Four arms of a small quadcopter meet between two clamp plates whose faces are 6 mm apart, and something must stop them from swinging sideways when a motor is knocked. Measured from the common centre, the roots lie on the diagonals at 45°. Each tapers inward at 44° included angle to a theoretical point 2.3 mm from the centre, rounded to 2.4 mm radius. The arms' own bolts pass 14.1 and 21.6 mm out. If those bolts slip under a 20 N knock 140 mm away, a root presses sideways with about 200 N. A 6.9 mm assembly pin runs through the centre. The arms must drop in from above and draw out along their diagonals. We need 3,000 a year, cheap and light.

The part works mainly in compression between neighbouring roots, so a flat cross is enough. I rout it from 6 mm phenolic laminate, which fills the gap between the plates.

The blank is a 29 mm square. Four pockets on its diagonals follow the roots' 44° taper with 0.1 mm of play on each flank. That lets the arms drop in and settle on their bolts before tightening, yet stops them soon after a slip. The pockets open outward, so an arm can be drawn out along its diagonal.

Each pocket's tip has a 2.5 mm radius. It matches the rounded root and is easy for a small cutter. Between the tips and the 7 mm centre hole, 2.7 mm of material joins the four limbs. Each limb has a 3 mm slit, 4.5 mm deep, in its outer end. The limbs' outer corners are rounded to 0.5 mm.

The model, in build123d:

```python
"""Arm spacer. A cross whose four pockets key the arms' wedges."""

from math import radians, sin, tan
from build123d import *

ARM_T = 6  # arms and spacer come from one sheet
TIP_R = 0.5
ROOT_PLAY = 0.1  # on each flank of an arm's wedge; the arm floats on its bolts until they are tight
CENTRE_HOLE = 7
DIAGONAL = 45  # all four roots lie on the diagonals of the square
WEDGE_APEX, WEDGE_ANGLE, WEDGE_R = 2.3, 22, 2.4  # of an arm's root: point's distance from the common centre, half angle, tip radius
SPACER_SIZE = 29
SPACER_SLIT, SLIT_START = 3, 10


def with_lower_side(corners):
    return [(x, -y, r) for x, y, r in reversed(corners) if y] + corners


def rounded(corners):
    """A sketch through corners (x, y, radius), counter-clockwise."""
    with BuildSketch() as sketch:
        Polygon(*[(x, y) for x, y, _ in corners], align=None)
        for x, y, radius in corners:
            if radius:
                fillet(sketch.vertices().sort_by_distance((x, y, 0))[0], radius)
    return sketch.sketch


apex = WEDGE_APEX - ROOT_PLAY / sin(radians(WEDGE_ANGLE))
pocket = rounded([(apex, 0, WEDGE_R + ROOT_PLAY), *with_lower_side([(apex + SPACER_SIZE, SPACER_SIZE * tan(radians(WEDGE_ANGLE)), 0)])])
with BuildPart() as spacer:
    with BuildSketch() as cross:
        Rectangle(SPACER_SIZE, SPACER_SIZE)
        with PolarLocations(0, 4, DIAGONAL):
            add(pocket, mode=Mode.SUBTRACT)
        with PolarLocations(SPACER_SIZE / 2, 4):
            SlotOverall(SPACER_SIZE - 2 * SLIT_START, SPACER_SLIT, mode=Mode.SUBTRACT)
        fillet([v for v in cross.vertices() if max(abs(v.X), abs(v.Y)) > SPACER_SIZE / 2 - 0.01], TIP_R)
    extrude(cross.sketch, ARM_T)
    Hole(CENTRE_HOLE / 2)

result = spacer.part
```
